- Hinge pin for the eye of a robot's rod in a fork. The joint must have no play.
- Datum: middle of the eye, along the pin.
- The eye's bearing has a bore of 15; its inner ring lies from -8 to 7.9. A spacer fills -12 to -8.
- Fork: the near cheek has a hole of 20 from 12 outward; the far cheek has one of 15 from -12 to -17. An M8 countersunk screw, 20 long, comes through the far cheek from -24.
- The fork's outside is a ball of 26 radius; nothing should stand out of it.
- Load across the pin: 1.4 kN in work, 4.8 kN in an emergency stop.
- It is fitted and removed from the near side, 320 a year.

To be free of play, the inner ring has to be clamped, not just threaded on a pin. So the pin has two diameters: 14.98 mm through the ring and far cheek, and 19.98 mm from the ring outward. The step presses ring and spacer against the far cheek when the M8 screw pulls. The pin ends at -16.5, half a millimetre short of its hole's floor, so the clamping force can't be lost there.

The thick end also fills the near cheek's hole and stops at 24, inside the ball.

At 4.8 kN the bending moment is about 39 Nm. The thin part is hollowed by its thread, and the stress is about 130 MPa, easy for 42CrMo4.

The pin would spin as its screw is driven, so an 8 mm hexagon, 6 deep, is broached in the head. It is turned from bar and ground on both diameters, with chamfers to lead it in.

The model, in build123d:

```python
"""Joint pin. Its head presses the inner ring and the spacer against the far cheek."""

from build123d import *

PITCH = {3: 0.5, 4: 0.7, 5: 0.8, 6: 1, 8: 1.25, 10: 1.5, 12: 1.75, 20: 2.5}  # ISO 261 coarse threads
B3202 = (15, 35, 15.9)
LEAD_IN = 0.5
SLIP, CLOSE = 0.05, 0.02  # play of a slip fit and of a close fit
PIN_HEAD_D = 20
PIN_TOP = 24
PIN_END = -16.5
PIN_THREAD = 15
PIN_KEY, PIN_KEY_DEPTH = 8, 6  # a hexagon key holds the pin while its screw is driven
PIN_D = B3202[0] - CLOSE
EYE_SEAT_Z = -8
EYE_RING_Z = EYE_SEAT_Z + B3202[2]


def at(points, outward):
    """Places for holes in a face that looks outward."""
    return Locations(*[Plane(origin=point, z_dir=outward).location for point in points])


def tapped(size, depth, fine=None):
    pitch = fine or PITCH[size]
    Hole(size / 2, depth)
    Hole(round(size - pitch, 1) / 2, depth + 2 * pitch)


def round_bar(d, z0, z1, mode=Mode.ADD):
    with Locations((0, 0, (z0 + z1) / 2)):
        Cylinder(d / 2, abs(z1 - z0), mode=mode)


def lead_ins(part, *rims):
    """Chamfers the round edges about the z axis that are given as (diameter, z)."""
    rounds = part.edges().filter_by(GeomType.CIRCLE)
    chamfer([e for e in rounds for d, z in rims if abs(2 * e.radius - d) < 0.01 and (e.arc_center - (0, 0, z)).length < 0.01], LEAD_IN)


UP = (0, 0, 1)
DOWN = (0, 0, -1)

with BuildPart() as pin:
    round_bar(PIN_D, PIN_END, EYE_RING_Z)
    round_bar(PIN_HEAD_D - CLOSE, EYE_RING_Z, PIN_TOP)
    lead_ins(pin, (PIN_D, PIN_END), (PIN_HEAD_D - CLOSE, EYE_RING_Z), (PIN_HEAD_D - CLOSE, PIN_TOP))
    with at([(0, 0, PIN_END)], DOWN):
        tapped(8, PIN_THREAD)
    with BuildSketch(Plane.XY.offset(PIN_TOP)):
        RegularPolygon(PIN_KEY / 2, 6, major_radius=False)
    extrude(amount=-PIN_KEY_DEPTH, mode=Mode.SUBTRACT)
    with at([(0, 0, PIN_TOP)], UP):
        Hole(PIN_KEY / 2 - SLIP, PIN_KEY_DEPTH + 2)

result = pin.part
```
